This electrode carries the 10 mm wide cylindrical grid in which a gas analyzer makes its ions, and lets them out along the axis toward a focus plate 1.5 mm below. From the axis, M1.6 screws hold it at radius 11 mm, every 90 degrees from 0, inside 3 mm ceramic spigots at 0 and 180, and four 2 mm wires rise at radius 10.5 mm: its own at 225 degrees, ending in a 5.5 mm terminal on its top face, two filament wires at 135 and 315, and the focus wire at 45. The focus wire's 5.5 mm terminal stands 4 mm high on the focus plate and is tightened from outside by a screw 2 mm up; foreign wires and terminals need 1 mm of clearance, a 29.7 mm ceramic disc rests on top, and 300 a year must stand 200 °C bakes in high vacuum.

Everything here happens in one plane, so the electrode is a flat disc, laser-cut from 0.61 mm 304L sheet. It is 29 mm across, just inside the ceramic disc above.

- **Aperture:** 8 mm. The grid stands round it on solid metal, where it can be welded.
- **Bush holes:** four of 3.2 mm. Two centre the plate on the 3 mm spigots; two clear bare screws by 0.8 mm.
- **Own wire:** a 2.8 mm hole. The 5.5 mm terminal covers it with 1.35 mm of metal all round for its weld.
- **Filament wires:** 4.2 mm holes, 1.1 mm clear of each wire.
- **Focus terminal:** a 7.5 mm wide notch, 1 mm clear all round. The terminal's screw lies 2 mm above the focus plate, and this plate fills the height from 1.5 to 2.11 mm. A closed hole would therefore block the key, so the notch runs out to the rim.

CAD program (build123d, mm):

```python
"""Anode plate."""

from math import cos, radians, sin
from build123d import *

RING_LEAD_HOLE = 2.8
ROD_ANGLES = (0, 90, 180, 270)
LEAD_R = 10.5
LEAD_HOLE = 4.2
FOCUS_ANGLE, ANODE_ANGLE, FILAMENT_ANGLES = 45, 225, (135, 315)
LEAD_ANGLES = (FOCUS_ANGLE, ANODE_ANGLE, *FILAMENT_ANGLES)
PLATE_D = 29
PLATE_T = 0.61
ANODE_APERTURE = 8
STACK_R = 11
STACK_ANGLES, CARRIER_ANGLES = ROD_ANGLES[::2], ROD_ANGLES[1::2]
BUSH_HOLE = 3.2
TERMINAL_NOTCH = 7.5
UP = (Align.CENTER, Align.CENTER, Align.MIN)
DOWN = (Align.CENTER, Align.CENTER, Align.MAX)


def polar(r, angle):
    return r * cos(radians(angle)), r * sin(radians(angle))


def upright(r, angle, z):
    """A place off the axis, with its x pointing outward."""
    return Rot(Z=angle) * Pos(r, 0, z)


STACK_SPOTS = [polar(STACK_R, a) for a in STACK_ANGLES + CARRIER_ANGLES]


def holes(places, d, depth=None):
    """Holes in the piece being built, down the z of each place; through if no depth is given."""
    with Locations(*places):
        if depth:
            Cylinder(d / 2, depth, align=DOWN, mode=Mode.SUBTRACT)
        else:
            Hole(d / 2)


def tube(d, bore, length):
    with BuildPart() as piece:
        Cylinder(d / 2, length, align=UP)
        Hole(bore / 2)
    return piece.part


def notches(angles, wide, depth):
    """Round-ended notches in the piece being built, from the leads' circle out to the rim."""
    with BuildSketch() as sketch:
        for a in angles:
            add(upright(LEAD_R + wide, a, 0) * SlotCenterToCenter(2 * wide, wide, mode=Mode.PRIVATE))
    extrude(sketch.sketch, depth, mode=Mode.SUBTRACT)


def electrode(aperture, own_angle):
    """A plate with a terminal welded over its own lead; it clears the other three."""
    with BuildPart() as plate:
        add(tube(PLATE_D, aperture, PLATE_T))
        holes(STACK_SPOTS, BUSH_HOLE)
        holes([polar(LEAD_R, own_angle)], RING_LEAD_HOLE)
        holes([polar(LEAD_R, a) for a in LEAD_ANGLES if a != own_angle], LEAD_HOLE)
    return plate.part


with BuildPart() as plate:
    add(electrode(ANODE_APERTURE, ANODE_ANGLE))
    notches([FOCUS_ANGLE], TERMINAL_NOTCH, PLATE_T)

result = plate.part
```
